The patient's handset needs five soft keys in one piece, 2,000 a year. It is used by weak hands and wiped often.

Windows in the roof are 12.6 x 7.6 mm with round ends. Their centres, in mm along and across from the middle of the head, and the turn of their long side are:
- mode (-9.5, 0), 0°
- up (6.5, 12.5), -27°
- down (6.5, -12.5), 27°
- stop (24, 0), 90°
- run (42, 0), 90°

Heights above the circuit board: roof 8.2 inside and 10.7 outside. Four keys work switches whose tops stand at 5. Stop works a microswitch with a 1.6 mm plunger at 7.4, on a case 6.5 high; the plunger may be pressed 0.7 at most. No switch may be loaded at rest.

Keep clear of the screw bosses, 6 mm across, at (20, ±15) and (54, 0), and of the lamps at (-14, ±7) and (-8, ±10.5). The board is free at (0, 0), (14, 0) and (33, 0).

One silicone moulding gives soft keys, a spring return and a surface that wipes clean. All five keys stand on a 0.8 mm mat that lies against the roof's inside. The mat reaches 1.8 mm past each key, so no key can be pulled out, and bridges 8 and 9 mm wide join them clear of bosses and lamps.

The keys are 12 x 7 mm, with 0.3 mm of play all round, and stand 1.5 mm proud of the roof so that a weak hand finds them. Their top edges are rounded by 1 mm.

Three posts reach down to the board in its free places and hold the mat up. Under four keys a pip ends 0.2 mm above its switch.

Stop is different, because its plunger already reaches the mat. A recess 3.2 mm wide and 0.2 mm deep frees it at rest. Pressed hard, the mat lands on the switch's case after 0.9 mm, when the plunger has moved exactly its permitted 0.7.

The mould parts at the top of the mat, and posts and pips taper to come out.

The model, in build123d:

```python
"""Keypad. z = 0 lies 0.3 mm below the top of the circuit board, from which the brief counts its heights."""

from build123d import *

BOARD_T = 1.6
CEILING = 8.5
KEY_L = 12
KEY_W = 7
KEY_TOP = 12.5
MAT_T = 0.8
KEYS = {"mode": (-9.5, 0, 0), "up": (6.5, 12.5, -27), "down": (6.5, -12.5, 27), "stop": (24, 0, 90), "run": (42, 0, 90)}
MAT_POSTS = [(0, 0), (14, 0), (33, 0)]
PCB_Z = -1.3
TACT_H = 5
PIP_D, PIP_PLAY = 4.5, 0.2
SWITCH_PLUNGER = 1.6
SWITCH_FREE = 7.4
DOWN = (Align.CENTER, Align.CENTER, Align.MAX)


def slot(start, end, width):
    with BuildSketch() as sketch:
        SlotCenterPoint((Vector(start) + Vector(end)) / 2, end, width)
    return sketch.sketch


def key_outlines(more):
    with BuildSketch() as sketch:
        for x, y, angle in KEYS.values():
            with Locations((x, y)):
                SlotOverall(KEY_L + more, KEY_W + more, rotation=angle)
    return sketch.sketch


mat, board = CEILING - MAT_T, PCB_Z + BOARD_T
with BuildPart() as keypad:
    extrude(Plane.XY.offset(mat) * key_outlines(0), KEY_TOP - mat)
    fillet(keypad.edges().group_by(Axis.Z)[-1], 1)
    with BuildSketch(Plane.XY.offset(mat)):
        add([key_outlines(3.6), slot(KEYS["mode"][:2], KEYS["run"][:2], 9), slot(KEYS["up"][:2], KEYS["down"][:2], 8)])
    extrude(amount=MAT_T)
    with Locations([(*at, mat) for at in MAT_POSTS]):
        Cone(1.3, 1.5, mat - board, align=DOWN)
    with Locations([(x, y, mat) for name, (x, y, _) in KEYS.items() if name != "stop"]):
        Cone(PIP_D / 2 - 0.2, PIP_D / 2, mat - board - TACT_H - PIP_PLAY, align=DOWN)
    with Locations((*KEYS["stop"][:2], board + SWITCH_FREE + PIP_PLAY)):
        Cylinder(SWITCH_PLUNGER, MAT_T, align=DOWN, mode=Mode.SUBTRACT)  # seat for the microswitch's plunger

result = keypad.part
```
